- Job: upper deck in the base of a waiter robot. It carries electronics and steadies the mast that holds figure and tray.
- Datum: the mast's axis; x to the left, y to the rear.
- Below: four 16 mm pillars with M8 threads at (±94, ±94).
- Mast: 40 mm square, passing through. Its flange lies under the deck, with M6 screws at (±32, ±32).
- Cables: two push-in grommets at (±85, 0), made for 40 mm holes in a 4 mm panel.
- Controller board, 120 × 80 mm, centred at (0, -94): M3 fixings at x = 0 and ±55, y = -59 and -129.
- Two small cases: M4 fixings at x = ±8.5 and ±75.5, y = 85.
- The battery lifts out behind y = 116; keep that space free.
- Load: about 650 N sideways from the mast.
- Dry, inside a cover. 100 a year.

Everything here fixes to one level, so a flat plate does the job with no bends. The grommets ask for 4 mm. At that thickness the mast's 650 N, shared by four M6 screws, presses on the holes with only 163 / (6 × 4) = 6.8 MPa.

I choose aluminium 5052-H32, laser cut and anodised. It is soft enough for self-clinching nuts and standoffs, so a fitter needs no spanner under the deck for the electronics. Their holes, 5.4 and 4.2 mm, are drilled for a true fit.

The outline is a disc of 152 mm radius, trimmed to 236 mm wide. It ends at y = 113.5, which leaves 2.5 mm to the battery. The mast's opening is 42 mm square, 1 mm clear all round, because the bolted flange does the locating. A 120 × 50 mm window lies under the board, 10 mm from the centres of the standoff holes.

The part in OpenSCAD (millimetres):

```openscad
// Top plate.

$fn = 96;

SIDES = [1, -1];  // left, right
CLEAR_6 = 6.6;  // clearance holes, ISO 273
CLEAR_8 = 9;
CLINCH_HOLE_4 = 5.4;

function grid(x, y) = [for (i = SIDES, j = SIDES) [i * x, j * y]];

DECK_T = 4;
SHEET_T = 2;
TOP_R = 152;
TOP_W = 236;
UPPER_PILLARS = grid(94, 94);
TOP_GROMMETS = [[85, 0], [-85, 0]];
BATTERY = [152, 100, 196];
BATTERY_PLAY = 0.5;
BATTERY_Y = 166;
LIP_HALF = BATTERY[1] / 2 + BATTERY_PLAY + SHEET_T;
EAR = 11;
CONVERTER = [56, 50, 22];
CONVERTER_AT = [-42, 85];
VOICE = [56, 40, 18];
VOICE_AT = [42, 85];
STANDOFF_D = 4.2;
MAIN_Y = -94;
MAIN_WINDOW = [120, 50, 12];
MAIN_HOLES = concat(grid(55, 35), [[0, 35], [0, -35]]);
MAST = 40;
MAST_CORNER = 3;
FOOT_HOLES = grid(32, 32);
GROMMET_HOLE = 40;  // hole in the panel

// Width, height and corner radius, with a gap all round.
function grown(size, gap) = [size[0] + 2 * gap, size[1] + 2 * gap, size[2] + gap];

// The two screw places of a flanged case.
function ears(case, place) =
    [for (side = SIDES) place + [side * (case[0] + EAR) / 2, 0]];

nuts = concat(ears(CONVERTER, CONVERTER_AT), ears(VOICE, VOICE_AT));
standoffs = [for (p = MAIN_HOLES) p + [0, MAIN_Y]];

module holes(spots, d) {
    for (p = spots)
        translate(p) circle(d = d);
}

// size: width, height and corner radius
module rounded_rectangle(size) {
    offset(r = size[2])
        square([size[0] - 2 * size[2], size[1] - 2 * size[2]], center = true);
}

module outline() {
    intersection() {
        circle(TOP_R, $fn = 360);
        // it ends ahead of the battery, which lifts out
        translate([-TOP_W / 2, BATTERY_Y - LIP_HALF - 2 * TOP_R])
            square([TOP_W, 2 * TOP_R]);
    }
}

linear_extrude(DECK_T)
    difference() {
        outline();
        holes(UPPER_PILLARS, CLEAR_8);
        holes(FOOT_HOLES, CLEAR_6);
        holes(TOP_GROMMETS, GROMMET_HOLE);
        holes(nuts, CLINCH_HOLE_4);
        holes(standoffs, STANDOFF_D);
        rounded_rectangle(grown([MAST, MAST, MAST_CORNER], 1));
        translate([0, MAIN_Y]) rounded_rectangle(MAIN_WINDOW);
    }
```
